When a rope-hung cleaning robot is set down, its lowest drive box must not take the weight, since its covers are thin plastic. Design the part that takes it instead.

Datum: the lower end of the drive's metal back plate, on its centre line and at mid-thickness.
- The plate is 112 mm wide and 9.5 mm thick, and its lower corners are rounded to a radius of 9 mm. Each side edge has M5 threads 22 and 68 mm above its end.
- The plastic covers are 110 mm wide and end 1 mm above the plate's end. They reach past the plate both toward the glass and away from it, and must not be touched.
- The ground lies 11 mm below the datum, level with the robot's handles. Rubber feet 16 mm across and 8 mm high are to be used.
- The robot's centre of mass is 33 mm from the datum toward the glass, or about 13 with its cleaning heads drawn back for landing, and must lie between the feet.
- Load: 390 N, with landing jolts of three times that. Outdoor, 40 a year.

Of the 11 mm down to the ground, the feet take 8, so 3 mm is left for the part. A channel folded from 3 mm 5052 sheet fits, and at 40 a year laser and press brake need no tool. Powder coat protects it.

The cheeks lie on the plate's edges, 112 mm apart, and so stand 1 mm clear of the covers on each side. Two M5 screws per cheek lead the weight straight into the metal plate.

The base is 72 mm deep and reaches 64 mm from the plate's middle toward the glass. Feet glued at 55 and 1 mm then stand on both sides of the centre of mass. They sit 13.5 mm in from the cheeks: 195 N × 13.5 mm on a section of 72 × 3 mm gives 24 MPa, and about 71 in a hard landing. The cheeks' front corners carry little, so they are cut away on a slant.

CAD program (CadQuery, mm):

```python
"""Skid. Its cheeks lead the robot's weight into the drive's back plate, past both covers.

x runs along the glass, y down and z away from the glass, which lies at z = 0. The brief's datum is at x = 0, y = 153, z = 345.8."""

import cadquery as cq

SHEET = 3.04
SLAB = 9.53
SHEET_R = 3.1
CLEAR = {3: 3.4, 3.5: 3.9, 4: 4.5, 4.2: 4.6, 5: 5.5, 6: 6.6, 8: 9, 12: 13}
STROKE = 80
REACH = 25
FRONT_D = 212
OVERRUN = 6
CARRIAGE = (146, 36, 12)
CARRIAGE_D = FRONT_D + OVERRUN + REACH
REAR_D = CARRIAGE_D + CARRIAGE[2] + STROKE + OVERRUN  # the rear plate's inner face
LIFT_PLATES = (FRONT_D - SLAB / 2, REAR_D + SLAB / 2)
BOX_W = 110
BOX_U = (28, 152)
BOX_RIM = 1
SKID_D = (282, 354)
SKID_SCREWS = (85, 131)
SKID_X, SKID_U = BOX_W / 2 + BOX_RIM, BOX_U[1] + BOX_RIM  # its inner faces


def block(x, u, r):
    """A block from the cheeks' top edge down to u, x to either side, with its lower corners rounded to r."""
    return (
        cq.Workplane("XY", origin=(0, top, front))
        .box(2 * x, u - top, back - front, centered=(True, False, False))
        .edges("|Z and >Y")
        .fillet(r)
    )


(front, back), top = SKID_D, SKID_SCREWS[0] - 9
skid = block(SKID_X + SHEET, SKID_U + SHEET, SHEET_R + SHEET).cut(block(SKID_X, SKID_U, SHEET_R))
skid = skid.cut(
    cq.Workplane("YZ")
    .polyline([(top, front), (SKID_U - 14, front), (top, LIFT_PLATES[1] - 9)])
    .close()
    .extrude(BOX_W, both=True)
)
skid = skid.cut(
    cq.Workplane("YZ")
    .pushPoints([(u, LIFT_PLATES[1]) for u in SKID_SCREWS])
    .circle(CLEAR[5] / 2)
    .extrude(80, both=True)
)

result = skid
```
